The elbow housing of a small robot is open at the rear for assembly. It needs a removable cap, which swings with the elbow close past the upper arm.

Datum: elbow axis. x is forward, y across, z up.

- Seam: flat face at x −42. Section 85 mm wide and 78 mm high at the middle; top and bottom fall 0.7 mm toward the sides.
- M2.5 threads, 6 mm deep, at y ±38, z ±33.5.
- Inside: a motor reaches back to x −67, between y 10 and 35, and down to z −30.3. Its lower edge at y 35 is bevelled by 4 mm. A cable loop reaches x −70 near z 4.
- Outside: the upper arm leaves a clear radius of 80 mm about the axis, through the elbow's whole swing. Only on the +y side, within 54 mm of the axis, does a stop boss on the arm stand in to y 44.
- A 2 mm foam seal at the seam, squeezed by about a third, keeps out light dust.
- No load but knocks. 200 a year.

Two radii about the elbow axis fix this cap. The motor's lower rear edge lies at √(67² + 30.3²) = 73.5 mm, and the upper arm begins at 80 mm. I make the inside 74.5 mm and the outside 77 mm. That gives 1 mm to the motor, a 2.5 mm wall and 3 mm to the arm. The arm's stop boss passes the cap's +y side at 1.5 mm, so nothing may stand out there. A flat-backed cap of the same depth would strike the arm with its corners.

Sintered PA12 gives this shell with inner bosses and no mould, and it takes filler and paint. The side walls are 3.2 mm thick and follow the housing's section, so the seam runs flush.

Four 9 mm bosses in the corners carry M2.5 screws. The heads sit 20 mm behind the seam in 5 mm counterbores, below the curved surface. A rebate 1.3 mm deep holds the foam behind a 0.8 mm lip. The lip and the feet round the screws meet the housing and limit the squeeze.

CAD program (build123d, mm):

```python
"""Elbow cap."""

import math
from typing import NamedTuple
from build123d import *

DRAFT = 1
COVER_WALL = 2.5
COVER_RIM = 3.2
GASKET_LIP = 0.8
GASKET_BED = 1.3
LIMB_HALF, LIMB_CROWN, LIMB_EDGE = 42.5, 39, 2
CAP_SEAM_X = -42
CAP_R = 77
CAP_SCREW = (38, 33.5)
ELBOW_LUG = 9
PITCH = {2.5: 0.45, 3: 0.5, 4: 0.7, 5: 0.8, 8: 1.25}
CLEARANCE = {2.5: 2.9, 3: 3.4, 4: 4.5, 5: 5.5, 8: 9}
COUNTERBORE = {2.5: 5, 3: 6, 5: 9.5}
POINT_ANGLE = 140
WAYS = {"+X": (1, 0, 0), "-X": (-1, 0, 0), "+Y": (0, 1, 0), "-Y": (0, -1, 0), "+Z": (0, 0, 1), "-Z": (0, 0, -1)}


class Holes(NamedTuple):
    """Like holes in the face that looks toward `face` at `level`; points give the two other coordinates."""
    face: str
    level: float
    points: list
    d: float
    depth: float
    kind: str = "drill"  # or tap, ream
    blind: bool = False
    seat: tuple = None  # counterbore: diameter, depth
    sink: float = 0
    point: float = POINT_ANGLE

    @property
    def drilled(self):
        """Depth of the drill's full diameter."""
        return self.depth + self.blind * {"tap": 1.5 * PITCH.get(self.d, 0) + 0.25, "ream": 1, "drill": 0}[self.kind]

    @property
    def drill(self):
        return round(round(self.d, 1) - {"tap": PITCH.get(self.d, 0), "ream": 0.2, "drill": 0}[self.kind], 2)

    def mouths(self, down=0.0):
        k = "XYZ".index(self.face[1])
        return [Vector(*p[:k], self.level, *p[k:]) - Vector(WAYS[self.face]) * down for p in self.points]

    def places(self, down=None):
        """Where the screws' heads bear."""
        down = (self.seat[1] if self.seat else 0) if down is None else down
        return [Location(Plane(p, z_dir=WAYS[self.face])) for p in self.mouths(down)]

    def threads(self):
        return [{"male": False, "d": self.d, "pitch": PITCH[self.d], "from": list(a), "to": list(b)} for a, b in zip(self.mouths(), self.mouths(self.depth))]


def heading(start, to):
    return math.degrees(math.atan2(to[1] - start[1], to[0] - start[0]))


def corners(u, v, centre=(0, 0)):
    return [(centre[0] + a * u, centre[1] + b * v) for a in (-1, 1) for b in (-1, 1)]


def cut_holes(*groups):
    """Drills, taps, reams, counterbores and countersinks the part that is being built."""
    for holes in groups:
        r, core = holes.d / 2, holes.drill / 2
        section = [(0, 0), (r, 0), (r, holes.depth)]
        if holes.seat:
            section[1:2] = [(holes.seat[0] / 2, 0), (holes.seat[0] / 2, holes.seat[1]), (r, holes.seat[1])]
        if holes.sink:
            section[1:2] = [(holes.sink / 2, 0), (r, holes.sink / 2 - r)]
        if holes.blind and holes.kind != "drill":
            section += [(core, holes.depth), (core, holes.drilled)]
        section.append((0, holes.drilled + holes.blind * core / math.tan(math.radians(holes.point / 2))))
        tool = Solid.revolve(Face(Wire.make_polygon([(x, 0, -z) for x, z in section])), 360, Axis.Z)
        with Locations(*holes.places(0)):
            add(tool, mode=Mode.SUBTRACT)


def side(y):
    """Sketch plane across the arm at y, with x and z as its coordinates."""
    return Plane.XZ.offset(-y)


def across(outline, y0, y1, mode=Mode.ADD, taper=0):
    """Extrudes an outline in x and z from y0 to y1."""
    return extrude(side(y0) * outline, amount=abs(y1 - y0), dir=(0, y1 - y0, 0), mode=mode, taper=taper)


def along(outline, x0, x1, mode=Mode.ADD):
    """Extrudes an outline in y and z from x0 to x1."""
    return extrude(Plane.YZ.offset(x0) * outline, amount=abs(x1 - x0), dir=(x1 - x0, 0, 0), mode=mode)


def discs(d, *centres):
    with BuildSketch() as outline:
        with Locations(*(centres or [(0, 0)])):
            Circle(d / 2)
    return outline.sketch


def slots(width, angle, travel, *centres):
    with BuildSketch() as outline:
        with Locations(*centres):
            SlotCenterToCenter(travel, width, rotation=angle)
    return outline.sketch


def limb_section(inset=0.0):
    """Section of the elbow and its cap in y and z; top and bottom lean away from the parting."""
    half, crown = LIMB_HALF - inset, LIMB_CROWN - inset
    edge = crown - half * math.tan(math.radians(DRAFT))
    with BuildSketch() as outline:
        Polygon((half, -edge), (half, edge), (0, crown), (-half, edge), (-half, -edge), (0, -crown), align=None)
        fillet([v for v in outline.vertices() if abs(v.X) > 1], LIMB_EDGE)
    return outline.sketch


def gasket_bed(outline, holes, gap=0.0, inboard=False):
    """The rebate inside a cover's lip. A foot stands round each screw; it joins the lip where the gasket runs inboard."""
    foot = holes.d + 1.8 + 2 * gap
    with BuildSketch() as bed:
        add(outline(GASKET_LIP + gap))
        for point in holes.points:
            rim = outline().wire().closest_points(Vector(point))[0]
            add(slots(foot, heading(point, tuple(rim)), (rim - Vector(point)).length, (rim + Vector(point)) / 2) if inboard else discs(foot, point), mode=Mode.SUBTRACT)
    return bed.sketch


CAP_POINTS = corners(*CAP_SCREW)
CAP_SEAT_X = -62
CAP_HOLES = Holes("-X", -CAP_R, CAP_POINTS, CLEARANCE[2.5], CAP_R + CAP_SEAM_X, seat=(COUNTERBORE[2.5], CAP_R + CAP_SEAT_X))


def cap_room_section():
    with BuildSketch() as outline:
        add(limb_section(COVER_RIM))
        add(discs(ELBOW_LUG, *CAP_POINTS), mode=Mode.SUBTRACT)
    return outline.sketch


def up(z, turn=0.0):
    return Pos(0, 0, z) * Rot(0, 0, turn)


def down(z, turn=0.0):
    return up(z, turn) * Rot(180, 0, 0)


with BuildPart() as room:
    along(cap_room_section(), -CAP_R, CAP_SEAM_X)
    across(discs(2 * (CAP_R - COVER_WALL)), -CAP_R, CAP_R, Mode.INTERSECT)
with BuildPart() as cap:
    along(limb_section(), -CAP_R - 1, CAP_SEAM_X)
    across(discs(2 * CAP_R), -CAP_R, CAP_R, Mode.INTERSECT)
    fillet([e for e in cap.edges() if e.center().X < CAP_SEAT_X], LIMB_EDGE - 0.5)
    add(room.part, mode=Mode.SUBTRACT)
    along(gasket_bed(limb_section, CAP_HOLES), CAP_SEAM_X, CAP_SEAM_X - GASKET_BED, Mode.SUBTRACT)
    cut_holes(CAP_HOLES)

result = cap.part
```
